A cleaning robot looks ahead through a window in its nose, but the camera must stay with the frame when the nose comes off. This bracket carries it out from the upright wall that holds the electrics.

Datum: the wall's front face, on the centreline, level with the camera's base.
- Wall: two M4 nuts, 18 mm to each side and 26 mm down.
- Camera: 75 g, stands on its base, with two M3 threads 22.5 mm to each side and 196 mm ahead. Its body is 91 mm wide and 26 mm high.
- Wheels and brushes shake the frame at 2 to 4 Hz, the drive motors at about 50 Hz at full speed.
- Indoors, dry behind the nose, with some damp.
- 200 a year.

A shelf with one bend does this: 3 mm 5052 aluminium, laser cut, 60 mm wide, with its rear edge turned down against the wall. The alloy bends without cracking and needs no paint in a damp but sheltered place.

The reach of 196 mm makes stiffness the question. A strip 60 × 3 mm has a second moment of 135 mm⁴, so its end gives 3 × 70,000 × 135/196³ = 3.8 N/mm if the bend stays put. But the leg is held only by its screws, 24 mm below the strip, and bends too: that adds 3 × 24/196 = 37% to the sag and leaves 2.8 N/mm. With the camera and a quarter of the strip's own mass, about 0.1 kg, it rings near 27 Hz. That is far above the wheels and brushes and below the motors at full speed, so I leave out side flanges. The drive motors do cross it as the robot speeds up, and stay on it when the robot holds a little over half its full speed, so a ride at that speed with the camera running must confirm it.

The turned-down leg ends 38 mm below the seat and takes the two M4 screws. The front corners are rounded.

The part in FreeCAD (millimetres):

```python
"""Camera bracket, where it sits in the robot: -y is ahead and z is up. The brief's datum is the point (0, -418, 630)."""

import math
import FreeCAD as App
import Part
from FreeCAD import Vector

SIDES = (1, -1)
AHEAD = Vector(0, -1, 0)
UP = Vector(0, 0, 1)
T = 3  # thickness of the sheet, and its inner bend radius
CLEAR = {3: 3.4, 4: 4.5, 5: 5.5, 6: 6.6, 8: 9}  # clearance holes, ISO 273
CAMERA_Z = 643
SHELF_FRONT = -415
BULKHEAD_Y = SHELF_FRONT - T


def grid(x, y, across, along):
    return sorted({(x + i * across / 2, y + j * along / 2) for i in SIDES for j in SIDES})


def drills(spots, way, d, reach=10):
    """The holes of fasteners that stand at these spots."""
    return [Part.makeCylinder(d / 2, 2 * reach, s - way * reach, way) for s in spots]


CAMERA_SEAT, CAMERA_Y, CAMERA_PITCH = CAMERA_Z - 13, -614, 45
CAMERA_BOLTS = grid(0, CAMERA_SEAT - 26, 36, 0)


def make_camera_bracket():
    width, leg = 60, 32
    front, back = CAMERA_Y - 9, BULKHEAD_Y - 2 * T
    under = CAMERA_SEAT - T
    hinge_z = under - T
    foot = hinge_z - leg

    def at(y, z):
        return Vector(-width / 2, y, z)

    def bend(radius):
        k = radius * math.sqrt(0.5)
        return Part.Arc(at(back, hinge_z + radius), at(back + k, hinge_z + k), at(back + radius, hinge_z)).toShape()

    # side profile of the bent sheet
    profile = Part.Wire([
        Part.LineSegment(at(front, under), at(back, under)).toShape(),
        bend(T),
        Part.LineSegment(at(back + T, hinge_z), at(back + T, foot)).toShape(),
        Part.LineSegment(at(back + T, foot), at(BULKHEAD_Y, foot)).toShape(),
        Part.LineSegment(at(BULKHEAD_Y, foot), at(BULKHEAD_Y, hinge_z)).toShape(),
        bend(2 * T),
        Part.LineSegment(at(back, CAMERA_SEAT), at(front, CAMERA_SEAT)).toShape(),
        Part.LineSegment(at(front, CAMERA_SEAT), at(front, under)).toShape(),
    ])
    bracket = Part.Face(profile).extrude(Vector(width, 0, 0))

    # rounded corners at the front of the plate and the foot of the leg
    def side_edges(shape):
        return [e for e in shape.Edges if abs(abs(e.CenterOfMass.x) - width / 2) < 1e-4]

    bracket = bracket.makeFillet(5, [e for e in side_edges(bracket) if abs(e.CenterOfMass.y - front) < 1e-4])
    bracket = bracket.makeFillet(2 * T, [e for e in side_edges(bracket) if abs(e.CenterOfMass.z - foot) < 1e-4])

    holes = drills([Vector(x, y, CAMERA_SEAT) for x, y in grid(0, CAMERA_Y, CAMERA_PITCH, 0)], UP, CLEAR[3])
    holes += drills([Vector(x, BULKHEAD_Y, z) for x, z in CAMERA_BOLTS], AHEAD, CLEAR[4])
    return bracket.cut(holes)


result = make_camera_bracket()
Part.show(result)
```
